This shaft carries the rotor, brake hub and encoder magnet of a stepper motor. Stations are in mm behind the mounting face.

- Output: plain 11 h6, from -27 to the face.
- Ball bearings 12 × 32 × 10 at 3 to 13 and 84 to 94; inner rings 16 across at their faces.
- Rotor pack, 20 to 77: bore 15.04, with a tab 2.9 wide reaching in to 6.4 from the axis. It holds axially magnetised rings and needs a stop at its front.
- Brake hub, 95 to 104: bore 11, for a key 4 × 4 × 8, held by a circlip for a 10 mm shaft.
- Encoder magnet holder: stem 4.96 × 5, shoulder at 131.5.
- Loads: 6.8 N m; 220 N across at -13.5; 60 N along.
- The journals must run true to the rotor within hundredths.
- 10,000 a year.

The pack's magnets would short through a magnetic shaft, so the material is austenitic stainless 303, which also turns well. It is turned from both ends, milled, and ground between centres, so journals and rotor share one axis.

A collar of 17.5 mm, from 13 to 20, stops both the front bearing and the pack. The journals are 12.01 mm, a light press, with 1.3 mm reliefs for the grinding wheel. In the front relief, 11.51 mm thick, the side load bends with 4,500 N mm / 150 mm³ = 30 MPa. At the output, 6.8 N m gives 26 MPa of shear.

The 3 mm keyway for the tab runs right through the collar. Its floor, 6.2 from the axis, lies above the journals, so the cutter runs out without touching them. The hub's seat is 10.98 mm with a closed keyseat 2.5 deep. Behind it are a 9.6 mm circlip groove and a 10 mm tail. The rear centre opens into a 5 mm hole, 6 deep, for the magnet's stem.

The part in CadQuery (millimetres):

```python
"""Shaft."""

import math
import cadquery as cq

SHAFT_OUT = 27
STATOR_AT = 17.5
SHEET = 0.5
STATOR_SHEETS = 124  # a sheet more or less brings each stack within 0.25 of its height
STACK = STATOR_SHEETS * SHEET
REAR_BELL_AT = STATOR_AT + STACK
REAR_BELL_L = 18.5
HOUSING_AT = REAR_BELL_AT + REAR_BELL_L
HOUSING_L = 33
COVER_AT = HOUSING_AT + HOUSING_L
ENCODER_PAD = (40, 1.5)  # on the housing's end wall, for the threads of the board's screws
CHAMFER = 0.5
MOUTH = 0.3  # chamfer at the collar's front edge
CORE_SHEETS = 26
CORE_L = CORE_SHEETS * SHEET
MAGNET = (44, 15.2, 2.5)
ROTOR_L = 4 * CORE_L + 2 * MAGNET[2]  # a sheet more or less in the last core brings the whole pack within 0.25
ROTOR_AT = STATOR_AT + (STACK - ROTOR_L) / 2
BEARING = (12, 32, 10)
FRONT_BEARING_AT = 3
SHAFT_COLLAR_L = ROTOR_AT - FRONT_BEARING_AT - BEARING[2]
REAR_BEARING_AT = ROTOR_AT + ROTOR_L + SHAFT_COLLAR_L
SHAFT_CLIP = (9.6, 1.1, 1)  # DIN 471
OUTPUT_D = 11
CENTRE_D = 3.3
JOURNAL_D = BEARING[0] + 0.01  # m5, for bearings of clearance C3
SHAFT_COLLAR_D = 17.5  # the front bearing and the rotor pack stop on it
CORE_SEAT_D = 15
HUB_SEAT_D = 10.98
TAIL_D = 10
SHAFT_END_AT = COVER_AT + ENCODER_PAD[1] - 1
STEM_MOUTH = 5.8  # centre in the rear end
RELIEF_W = 1.3
GROOVE_W, GROOVE_R = 3, 6.2  # keyway under the cores
KEY = (4, 4, 8, 2.5, 1.8)  # DIN 6885: width, height, length, depth in the shaft and in the hub
KEYSEAT = (KEY[0] - 0.03, KEY[2] + 0.2)  # width P9 and length
HUB_AT = HOUSING_AT - 3
HUB_L, HUB_BORE, HUB_FLOAT = 9, 11, 0.1
STEM_D = 5
STEM_L = 5


def spun(points):
    """A solid of revolution about z, through corners (r, z)."""
    return cq.Workplane("XZ").polyline(points).close().revolve(360, (0, 0, 0), (0, 1, 0))


def drilled(diameter, start, end):
    """A blind hole that ends in the drill's point."""
    point = math.copysign(diameter / 2 / math.tan(math.radians(59)), end - start)
    return spun([(0, start), (diameter / 2, start), (diameter / 2, end), (0, end + point)])


def tube(outside, inside, length):
    return cq.Workplane("XY").circle(outside / 2).circle(inside / 2).extrude(length)


SHOULDERS = (FRONT_BEARING_AT + BEARING[2], REAR_BEARING_AT)
SHAFT_CLIP_AT = HUB_AT + HUB_L + HUB_FLOAT
KEY_AT = HUB_AT + HUB_L / 2
SHAFT_RELIEFS = [(JOURNAL_D - 0.5, SHOULDERS[0] - RELIEF_W), (JOURNAL_D - 0.5, SHOULDERS[1])]


def shaft_front(stock=0.0):
    """From the tip to the collar; stock is left for grinding."""
    out, journal, collar = OUTPUT_D / 2 + stock, JOURNAL_D / 2 + stock, SHAFT_COLLAR_D / 2
    return [
        (out - CHAMFER - stock, -SHAFT_OUT), (out, CHAMFER + stock - SHAFT_OUT), (out, FRONT_BEARING_AT - 1.5),
        (journal, FRONT_BEARING_AT - 0.5), (journal, SHOULDERS[0]), (collar - MOUTH, SHOULDERS[0]), (collar, SHOULDERS[0] + MOUTH),
    ]


def shaft_rear(stock=0.0):
    """From the rear end to the collar."""
    tail, hub, journal, seat = TAIL_D / 2, HUB_SEAT_D / 2 + stock, JOURNAL_D / 2 + stock, CORE_SEAT_D / 2 + stock
    lead, ease = 0.2 + stock, 0.05  # the journal ends in a shallow cone, which leaves the hub a shoulder
    return [
        (tail - CHAMFER, SHAFT_END_AT), (tail, SHAFT_END_AT - CHAMFER), (tail, SHAFT_CLIP_AT), (hub - lead, SHAFT_CLIP_AT), (hub, SHAFT_CLIP_AT - lead),
        (hub, HUB_AT), (JOURNAL_D / 2 - ease, HUB_AT), (journal, HUB_AT - 10 * (ease + stock)), (journal, SHOULDERS[1]), (seat - lead, SHOULDERS[1]), (seat, SHOULDERS[1] - lead),
        (seat, ROTOR_AT + stock), (SHAFT_COLLAR_D / 2, ROTOR_AT + stock),
    ]


def centre_depth(diameter):
    return diameter / 2 / math.tan(math.radians(30))


front = [(0, centre_depth(CENTRE_D) - SHAFT_OUT), (CENTRE_D / 2, -SHAFT_OUT)]
rear = [(STEM_MOUTH / 2, SHAFT_END_AT), (0, SHAFT_END_AT - centre_depth(STEM_MOUTH))]
shaft = spun(front + shaft_front() + shaft_rear()[::-1] + rear)
for diameter, start, wide in [(*relief, RELIEF_W) for relief in SHAFT_RELIEFS] + [(SHAFT_CLIP[0], SHAFT_CLIP_AT, SHAFT_CLIP[1])]:
    shaft = shaft.cut(tube(CORE_SEAT_D, diameter, wide).translate((0, 0, start)))
shaft = shaft.cut(drilled(STEM_D, SHAFT_END_AT, SHAFT_END_AT - STEM_L - 1))

groove = (
    cq.Workplane("XY", origin=(0, GROOVE_R, SHOULDERS[0]))
    .box(GROOVE_W, GROOVE_W, SHOULDERS[1] - SHOULDERS[0], centered=(True, False, False))
)
keyseat = (
    cq.Workplane("XZ", origin=(0, HUB_BORE / 2 - KEY[3], KEY_AT))
    .slot2D(KEYSEAT[1], KEYSEAT[0], 90)
    .extrude(-KEY[1])
)
shaft = shaft.cut(groove).cut(keyseat)

result = shaft
```
